An oil motor drives a submerged slurry pump through a short coupling, and this part sits between them, centres one on the other and keeps 1 bar of water out of the oil. From the pump housing's top face, a spigot 100 mm across rises 6 mm and the pump's shaft ends 36 mm below; the motor's flange, 112 mm square, has a 100 mm pilot 8 mm long and a shaft reaching 50 mm below the flange, with four M10 bolts on a 125 mm circle that pass into the housing. The shaft ends must stay at least 1.5 mm apart, the torque peaks at 66 N m, and 60 a year are wanted.

The shafts set the thickness: 50 - 36 = 14 mm would bring their ends together. At 16 mm they stay 2 mm apart, and spigot and pilot, 6 + 8 mm, don't touch either.

One 100 mm bore right through centres both. Bored in a single pass, it can't add an offset of its own. At each mouth it opens to 103 mm for a depth of 2.65 mm, where a 2 mm O-ring seals on the spigot or pilot.

I mill it from S355 flat bar, 116 mm square, slightly larger than the motor's flange, with corners rounded to 14 mm. Four 11 mm holes let the motor's bolts through, so these clamp the whole stack. The torque asks only 66 / 0.0625 / 4 = 264 N at each bolt, which friction carries. Between O-ring seat and bolt hole 5.5 mm of metal remains.

The model, in CadQuery:

```python
"""Motor adapter."""

import cadquery as cq

CLEAR = {3: 3.4, 4: 4.5, 5: 5.5, 6: 6.6, 8: 9, 10: 11, 16: 16.5}
PISTON_PILOT = 100
PISTON_PCD = 125
RING_GROOVE = 2.65
RING_ROOM = 1.5
ADAPTER = 16
ADAPTER_SQUARE = 116

result = (
    cq.Workplane("XY")
    .box(ADAPTER_SQUARE, ADAPTER_SQUARE, ADAPTER, centered=(True, True, False))
    .edges("|Z")
    .fillet(14)
    .faces(">Z")
    .workplane(origin=(0, 0, 0))
    .cboreHole(PISTON_PILOT, PISTON_PILOT + 2 * RING_ROOM, RING_GROOVE)
    .faces("<Z")
    .workplane(origin=(0, 0, 0))
    .circle(PISTON_PILOT / 2 + RING_ROOM)
    .cutBlind(-RING_GROOVE)
    .faces(">Z")
    .workplane(origin=(0, 0, 0))
    .polarArray(PISTON_PCD / 2, 45, 360, 4)
    .hole(CLEAR[10])
)
```
